A ball nut would spin with its screw; this ring keeps it from turning while it travels.

- Datum: the ring's rear end, z = 0, on the screw's axis.
- Body: anodised aluminium, bore 46 mm, with four keyways on the diagonals, 8 mm wide and reaching radius 25.5.
- Carrier, which the ring rides on: 35 mm round, with two flats at y = ±16 and corners of 3.2 mm radius. The space along it is 24.2 mm.
- An M4 set screw in the carrier, 4.9 mm from the datum on the -x side, must be reached with the ring in place. It stands 1.5 mm out of the carrier, into the ring.
- Torque: 3.4 N m at most, either way.
- Other parts carry all side load, so the ring must not touch the bore. They let the carrier move about 0.08 mm off the axis.
- Travel 200 mm at 208 mm/s, lightly greased.
- Quantity: 600 a year.

The ring carries torque only, so it should be loose in every other direction. Acetal slides on anodised aluminium with little grease, and milling from plate gives the outline in one set-up.

Four keys, 7.7 mm wide, leave 0.15 mm a side in the keyways. They stop at radius 25.2, short of the floors. Between them the ring is 40.4 mm across, 2.8 mm clear of the bore. Sideways the flanks touch first, but the carrier must move 0.23 mm to press them home, 0.15 mm here and 0.08 mm inside the ring, and it can move only 0.08 mm. So side load stays off the ring, though under torque a carrier off centre may load two keys instead of four.

At a radius of 24 mm, 3.4 N m is about 140 N, or 35 N a key. On 24 mm of length and some 1.7 mm of flat flank that is 0.9 MPa, or 1.7 MPa if two keys take it all. Fillets of 2.75 mm strengthen the keys' roots.

The inside follows the carrier's flats with 0.08 mm all round. At 24 mm long the ring floats 0.2 mm endways. A 5.5 mm hole on the -x side lets the M4 screw and its key through. The screw stays in it, and the ring turns 0.24 mm there before the carrier's flats bear. A 4.5 mm hole would leave only 0.25 mm a side, so a hole slightly out of place would put the torque on the screw; 5.5 mm leaves 0.75 mm a side.

CAD program (OpenSCAD, mm):

```openscad
// Guide.

$fn = 192;

CLEAR_5 = 5.5;  // clearance hole
WAY_W = 8;  // four keyways on the diagonals
WAY_R = 25.5;
WAY_CORNER = 0.6;
CARRIER_HEAD = 24.2;
CARRIER_SEAT = 35;
CARRIER_FLATS = 32;
CARRIER_CORNER = 3.2;
SET_SCREW_Z = 5;
GUIDE_D = 41;  // its keys take only the screw's torque
GUIDE_L = 24;
GUIDE_PLAY = 0.15;
GUIDE_FILLET = 2.6;
GUIDE_FIT = 0.08;
GUIDE_Z = (CARRIER_HEAD - GUIDE_L) / 2;  // it floats between the piston and the carrier's head
eps = 0.01;

module rectangle_rounded(l, w, r) {
    offset(r = r) square([l - 2 * r, w - 2 * r], center = true);
}

// The body's bore with its four keyways, or what slides in it: the keys' flanks have play a side.
module keyed_bore(play, core, root) {
    offset(r = -(root + play)) offset(delta = root + play)
        union() {
            circle(r = core / 2 - 2 * play);
            for (turn = [45, 135])
                rotate(turn)
                    rectangle_rounded(2 * (WAY_R - 2 * play), WAY_W - 2 * play, WAY_CORNER - play);
        }
}

// The carrier's seat for the guide.
module double_flat(play = 0) {
    corner = CARRIER_CORNER + play;
    offset(r = corner) offset(delta = -corner)
        intersection() {
            circle(r = CARRIER_SEAT / 2 + play);
            square([2 * CARRIER_SEAT, CARRIER_FLATS + 2 * play], center = true);
        }
}

module guide_outline() {
    keyed_bore(GUIDE_PLAY, GUIDE_D, GUIDE_FILLET);
}

module guide() {
    difference() {
        linear_extrude(GUIDE_L) guide_outline();
        translate([0, 0, -eps])
            linear_extrude(GUIDE_L + 2 * eps) double_flat(GUIDE_FIT);
        // a size up, so that the M4 set screw standing in it takes no torque
        translate([-GUIDE_D / 2, 0, SET_SCREW_Z - GUIDE_Z])
            rotate([0, 90, 0])
                cylinder(d = CLEAR_5, h = GUIDE_D / 2);
    }
}

guide();
```
